Where the flat lead leaves a small servo's case, this piece seals the opening against dust and keeps a tug or a sharp bend off the solder joints inside. The lead is three wires side by side, each 1.3 mm across; the opening, in a wall 1.1 mm thick, is 5.6 mm wide and 2.6 mm high once the two halves of the case close on it from above and below, and outside there is a slot 8 mm wide for the lead. 60,000 are needed a year, and each is threaded onto the lead before soldering.

The case closes on the opening from two sides, and that movement can do the gripping. The neck is 5.6 mm wide but 3 mm high, so the closed case squeezes it by 0.4 mm onto the wires. NBR rubber takes that squeeze and stands grease from inside the case.

A slot 3.9 x 1.3 mm runs right through and fits the three wires without slack.

Flanges 7.2 x 4.4 mm and 0.9 mm thick lie on both sides of the wall, so a pull either way meets a shoulder. They also cover the edges of the opening against dust. The neck is 1.3 mm long, which leaves 0.2 mm to drop it over the 1.1 mm wall.

Outside, a tail 1.5 mm long carries on round the wires, so they bend over rubber and not over the edge of the case. The piece is moulded round a blade that forms the slot.

CAD program (build123d, mm):

```python
"""Grommet. The lead runs along Z, outward; z = 0 is the middle of the case wall."""

from build123d import *

WALL = 1.1
MOULD_PLAY = 0.1
ROOF_R = 0.7
WIRE_D = 1.3
NECK_W, NECK_H, FLANGE_W, FLANGE_H, FLANGE_T, TAIL_L = 5.6, 3, 7.2, 4.4, 0.9, 1.5


def level(z):
    return Plane.XY.offset(z)


neck = WALL + 2 * MOULD_PLAY
with BuildPart() as grommet:
    Box(NECK_W, NECK_H, neck)
    with BuildSketch(level(-neck / 2)):
        RectangleRounded(FLANGE_W, FLANGE_H, ROOF_R)
    extrude(amount=-FLANGE_T)
    with BuildSketch(level(neck / 2)):
        RectangleRounded(FLANGE_W, FLANGE_H, ROOF_R)
    extrude(amount=FLANGE_T)
    with BuildSketch(level(neck / 2 + FLANGE_T)):
        RectangleRounded(NECK_W, NECK_H, ROOF_R)
    extrude(amount=TAIL_L)
    with BuildSketch():
        SlotOverall(3 * WIRE_D, WIRE_D)
    extrude(amount=neck + FLANGE_T + TAIL_L, both=True, mode=Mode.SUBTRACT)

result = grommet.part
```
